Where the lead enters a small steering servo, something must seal it against splashes, guard it against sharp bends and keep a 10 N pull from its soldered ends. The lead is a flat ribbon of three 1.3 mm wires side by side, threaded through before soldering; the case wall is 1.1 mm thick, with a notch 5.2 mm wide and 2.6 mm high that is open below until a flat cover closes it, and behind the wall 6.9 mm of width is free. In the cover lies a silicone gasket, 0.5 mm wide and 0.25 mm proud, which the wall presses; it crosses the notch too. Outside, 10 mm is clear for the seal and the first bend of the wires, and 100,000 are needed a year.

Sealing on two sides at once, against the wall and against the wires, calls for a soft piece, and TPE can be injection moulded at this volume.

The neck is 5.5×2.9 mm and as long as the wall is thick, so notch and cover squeeze it by 0.15 mm on every side. In the notch the neck presses the gasket in place of the wall, and the two share its 0.25 mm as further squeeze. The channel is three bores of 1.15 mm joined by a slot. They are tight on the 1.3 mm wires, to seal and to grip them.

A flange, 0.8 mm thick, holds the grommet against a pull. It overlaps the notch by 0.7 mm at each side and rises 1.2 mm above the neck, since the wall continues there but not below. Whether the grip on the wires holds 10 N is to be tested.

Outside, a tail 5.6 mm long tapers from 6.2×3.4 to 5.5×2.7 mm and eases the bend. The mould parts through the middle, and a slide forms the channel.

The part in CadQuery (millimetres):

```python
"""Grommet."""

import cadquery as cq

SIDE = 1.1
WIRE_D = 1.3
CHANNEL_D, CHANNEL_WEB = 1.15, 0.5  # tight on the ribbon, to seal and hold it
NOTCH_W, NOTCH_H, SQUEEZE = 5.2, 2.6, 0.15
GROMMET_L = 5.6
GROMMET_ROOT = (6.2, 3.4)
GROMMET_TIP = (5.5, 2.7)
FLANGE_W, FLANGE_T, FLANGE_RISE = 6.6, 0.8, 1.2  # it rises behind the wall, past the notch


def ribbon_section(x):
    """The grommet's channel: three cores side by side, and the web between them."""
    section = (
        cq.Sketch()
        .rarray(WIRE_D, 1, 3, 1)
        .circle(CHANNEL_D / 2)
        .reset()
        .rect(2 * WIRE_D, CHANNEL_WEB)
        .clean()
    )
    return cq.Workplane("YZ", origin=(x, 0, 0)).placeSketch(section)


root = cq.Sketch().rect(*GROMMET_ROOT).vertices().fillet(0.4).reset()
tip = cq.Sketch().rect(*GROMMET_TIP).vertices().fillet(0.4).reset()
grommet = (
    cq.Workplane("YZ")
    .placeSketch(root, tip.moved(cq.Location(cq.Vector(0, 0, GROMMET_L))))
    .loft()
)

# Neck in the case wall and flange behind it
neck = (
    cq.Workplane("YZ")
    .rect(NOTCH_W + 2 * SQUEEZE, NOTCH_H + 2 * SQUEEZE)
    .extrude(-SIDE)
)
flange = (
    cq.Workplane("YZ", origin=(-SIDE, 0, 0))
    .center(0, FLANGE_RISE / 2)
    .rect(FLANGE_W, NOTCH_H + 2 * SQUEEZE + FLANGE_RISE)
    .extrude(-FLANGE_T)
)
channel = ribbon_section(0).extrude(GROMMET_L, both=True)

result = grommet.union(neck).union(flange).cut(channel)
```
